- Keeps water (IP67) out of a connector's rear, both along the cable jacket and along the housing wall.
- One part for round jackets of 5.5 to 7.4 mm.
- Datum: the front face of its seat in the housing. The seat is 12.0 mm across, and the bore ahead of it 10.5 mm.
- A clamp cage closes the seat 2.5 mm behind the datum. From there to 12 mm it surrounds the seal, with a bore of 10.6 mm growing to 10.8 mm.
- From 5 mm back the cage is slit into fingers. A cap nut, tightened with 3.5 N·m, bends their tips inward, to a bore of 8.8 mm if it reaches its stop on the housing.
- The cable enters from the rear through a 7.8 mm hole.
- Outdoors at −40 to +85 °C for decades. 2,000,000 a year.

Two leak paths give this part two ends: a head for the housing and a sleeve for the cable. Silicone stays soft over the whole temperature range, and it is press-moulded in one piece.

The head is 12.7 mm across and 2.85 mm long in a seat of 12.0 by 2.5 mm, so it is squeezed by 0.35 mm both ways. Its front is tapered to enter.

The sleeve is 11.0 mm across, a light squeeze in the cage, and runs to the finger tips so that no finger touches the jacket. Inside, the bore narrows from 8.2 mm to a lip of 6.3 mm, 0.8 mm long. The lip lies 1 mm from the rear end, where the fingers move almost the most. The last 1 mm opens to 7.8 mm to lead the cable in.

A 7.4 mm jacket has to stretch the lip on its way through; that is the price of covering the range with one part. Nor can the fingers close to 8.8 mm on it: the sleeve holds about 490 mm³ of rubber, and they would leave it about 335 mm³. The lip grips sooner there, and the nut stops short of the housing. It must be tightened by torque, not forced down to its stop. The mould parts at the head's shoulder, away from the sealing faces.

CAD program (FreeCAD, mm):

```python
"""Cable seal. Its head is squeezed both ways in the housing's seat; its sleeve runs to the tips of the cage's fingers."""

import FreeCAD as App
import Part
from FreeCAD import Vector

EDGE = 0.3
HOUSING_END = 24.2
SEAL_SEAT_R = 6
SEAL_Z = 19.9
CABLE_HOLE_R = 3.9
SEAL_BORE_R, SEAL_LIP_R, SEAL_LIP_L, SEAL_LEAD_IN, SEAL_HEAD_L, SEAL_GRIP = 4.1, 3.15, 0.8, 1, 2.5, 0.35
SLEEVE_R, SLEEVE_GRIP = 5.3, 0.2
CAGE_L = 9.5
FLANGE_T = 0.7
CAGE_Z = SEAL_Z + SEAL_HEAD_L
SEAL_L, SPIGOT_L = SEAL_HEAD_L + CAGE_L, HOUSING_END - CAGE_Z
SEAL_BORE = [
    (SEAL_BORE_R, -SEAL_GRIP), (SEAL_BORE_R, SEAL_HEAD_L + SPIGOT_L + FLANGE_T),
    (SEAL_LIP_R, SEAL_L - SEAL_LEAD_IN - SEAL_LIP_L), (SEAL_LIP_R, SEAL_L - SEAL_LEAD_IN), (CABLE_HOLE_R, SEAL_L)]

head, sleeve = SEAL_SEAT_R + SEAL_GRIP, SLEEVE_R + SLEEVE_GRIP
points = [(SEAL_SEAT_R - 0.1, -SEAL_GRIP), (head, SEAL_HEAD_L / 3), (head, SEAL_HEAD_L), (sleeve, SEAL_HEAD_L),
          (sleeve, SEAL_L - EDGE), (sleeve - EDGE, SEAL_L), *SEAL_BORE[::-1]]
profile = Part.Face(Part.makePolygon([Vector(r, 0, z) for r, z in points + points[:1]]))
seal = profile.revolve(Vector(0, 0, 0), Vector(0, 0, 1), 360)

result = seal
Part.show(result)
```
